The wrist of a bag-stacking robot has a motor and plugs in a cast housing, closed by a bent sheet lid, and cement dust must stay out. The housing's rim is 203 mm wide, under a lid of 206 mm, and follows two slopes from a ridge: 29 degrees down for 152 mm to a rounded nose of about 103 mm radius, and 40 degrees down the other way, where a separate plate begins 39.5 mm from the ridge. The housing's wall is 15 mm thick at its floor, but draft on both faces leaves the rim only 8 to 12 mm wide. Four M4 screws, at 90 mm down the nose slope (85 mm to each side) and 33 mm down the other (97.5 mm to each side), hold the lid 2 mm above the rim. The lid is opened for service. Make 200 a year.

A cast rim and a bent sheet never match exactly, least of all at the ridge, so the seal must be soft. I use closed-cell foam 3 mm thick. The lid is to squeeze it by a third, to 2 mm, which takes little force from four small screws.

It is laser-cut flat in one piece and laid over the ridge, so there is no joint for dust to enter. A window opens it over the nose side and leaves a border about 17 mm wide, well over the rim's 8 to 12 mm. The window stops 45 mm before the ridge: the foam stays whole across the bend, where a narrow strip would pull out of place.

The lower end runs to 39.8 mm, 0.3 mm past the start of the neighbouring plate. It presses on that plate's edge and closes the seam. Four 6 mm holes let the screws through, and each takes a steel spacer 6 mm across, with a 4.3 mm bore and 2 mm long, on which the lid is screwed down hard. With plain 4.5 mm holes nothing would stop the screws at 2 mm: tightened to only 1 Nm, an M4 pulls about 1,250 N, and would crush the foam around it and let the lid bow up between the screws, where dust gets in.

The part in build123d (millimetres):

```python
"""Lid gasket. Closed-cell foam, squeezed by a third; its end presses on the neighbouring plate and closes that seam.

Drawn unsqueezed and bent, as it lies on the rim. The ridge runs along y at x = 30, z = 206; the nose points to -x.
"""

from math import acos, asin, atan2, cos, degrees, dist, hypot, pi, radians, sin
from build123d import *

def polar(centre, radius, angle):
    return centre[0] + radius * cos(radians(angle)), centre[1] + radius * sin(radians(angle))


def grid(xs, ys):
    return [(x, y) for x in xs for y in ys]


def both(size):
    return -size, size


SPACER_D = 6  # a steel spacer, 2 long, stands round each screw and stops the lid
BEND_R = 4
SEAM = 0.5
WRIST_OFFSET, WRIST_R, EYE_R, NOSE_H, RIDGE = 140, 105, 50, 131, (30, 206)
WRIST_WALL = 15
NOSE_SLOPE = degrees(atan2(RIDGE[1] - NOSE_H, RIDGE[0] + WRIST_R))
BACK_SLOPE = degrees(atan2(EYE_R - RIDGE[1], WRIST_OFFSET - RIDGE[0]) + asin(EYE_R / dist(RIDGE, (WRIST_OFFSET, EYE_R))))
LID_SCREWS = grid((-90,), both(85)) + grid((33,), both(97.5))
LID_END = 39
LID_GASKET = (3, 2)
HANG = (Align.CENTER, Align.CENTER, Align.MAX)


def wrap(*rounds):
    """An outline anticlockwise round circles (x, y, r); r = 0 is a corner and a negative r a hollow."""
    tangents = []
    for (x0, y0, r0), (x1, y1, r1) in zip(rounds, rounds[1:] + rounds[:1]):
        out = degrees(atan2(y1 - y0, x1 - x0) - acos((r0 - r1) / hypot(x1 - x0, y1 - y0)))
        tangents.append((polar((x0, y0), r0, out), polar((x1, y1), r1, out)))
    with BuildSketch() as outline:
        with BuildLine():
            for (start, end), (onward, _) in zip(tangents, tangents[1:] + tangents[:1]):
                straight = Line(start, end)
                if dist(end, onward) > 1e-6:
                    TangentArc(end, onward, tangent=straight % 1)
        make_face()
    return outline.sketch


def polygon(*corners):
    """An outline through corners (x, y) or, rounded, (x, y, r)."""
    with BuildSketch() as outline:
        Polygon(*[corner[:2] for corner in corners], align=None)
        for x, y, r in (corner for corner in corners if len(corner) == 3):
            fillet(outline.vertices().sort_by_distance((x, y, 0))[0], r)
    return outline.sketch


def panel(x0, x1, y0, y1, r=0):
    return wrap((x0 + r, y0 + r, r), (x1 - r, y0 + r, r), (x1 - r, y1 - r, r), (x0 + r, y1 - r, r))


def folded(line, t, r):
    """The section of sheet t thick that lies left of a line, bent with inside radius r."""
    ways = [atan2(b[1] - a[1], b[0] - a[0]) for a, b in zip(line, line[1:])]
    right, left = [], []
    for point, before, after in zip(line, ways[:1] + ways, ways + ways[-1:]):
        turn = (after - before + pi) % (2 * pi) - pi
        other = polar(point, t / cos(turn / 2), degrees(before + turn / 2) + 90)
        right.append((*point, r + t * (turn > 0)) if abs(turn) > 1e-6 else point)
        left.append((*other, r + t * (turn < 0)) if abs(turn) > 1e-6 else other)
    return polygon(*right, *left[::-1])


def pad(sketch, start, end, plane=Plane.XY, mode=Mode.ADD):
    extrude(plane.offset(start) * sketch, amount=end - start, dir=plane.z_dir, mode=mode)


def cut(sketch, start, end, plane=Plane.XY):
    pad(sketch, start, end, plane, Mode.SUBTRACT)


def mouths(points, out):
    return Locations(*[Plane(point, z_dir=out) for point in points])


def drill(points, out, d, depth):
    """Plain holes, in a face that looks along out."""
    with mouths(points, out):
        Cylinder(d / 2, depth, align=HANG, mode=Mode.SUBTRACT)


def on_lid(along, y):
    """A place on the housing's top: along its slope from the ridge, negative toward the nose."""
    return Pos(RIDGE[0], y, RIDGE[1]) * Rot(0, -(NOSE_SLOPE if along < 0 else BACK_SLOPE), 0) * Pos(along, 0)


def lid_sheet(t, above, end=LID_END):
    """A sheet over the motor's room, so far above the housing's rim."""
    nose, half, slopes = (RIDGE[0] + WRIST_R - 2) / cos(radians(NOSE_SLOPE)), WRIST_R - 2, (NOSE_SLOPE, BACK_SLOPE)
    first, last = (polar(polar(RIDGE, along, angle), above, angle + 90) for along, angle in zip((-nose - 0.5, end), slopes))
    ridge = polar(RIDGE, above / cos(radians(NOSE_SLOPE - BACK_SLOPE) / 2), sum(slopes) / 2 + 90)
    with BuildSketch() as corners:
        add(panel(-nose - 1, half - nose, *both(half + 1)))
        with Locations((half - nose, 0)):
            Circle(half, mode=Mode.SUBTRACT)
    with BuildPart() as sheet:
        pad(folded([first, ridge, last], t, BEND_R + above), *both(half), Plane.XZ)
        cut(corners.sketch, -1, above + t + 1, Plane(on_lid(-1, 0) * Pos(1, 0)))
        for hole in (Plane(on_lid(*spot)) for spot in LID_SCREWS):
            drill([hole.origin], -hole.z_dir, SPACER_D, above + t)
    return sheet.part


with BuildSketch() as window:
    with Locations((-49, 0)):
        Circle(WRIST_R - WRIST_WALL - 4)
    add(panel(-45, WRIST_R, *both(WRIST_R)), mode=Mode.SUBTRACT)
    fillet(window.vertices(), 8)
with BuildPart() as gasket:
    add(lid_sheet(LID_GASKET[0], 0, LID_END + SEAM + 0.3))
    cut(window.sketch, -1, LID_GASKET[0] + 1, Plane(on_lid(-1, 0) * Pos(1, 0)))

result = gasket.part
```
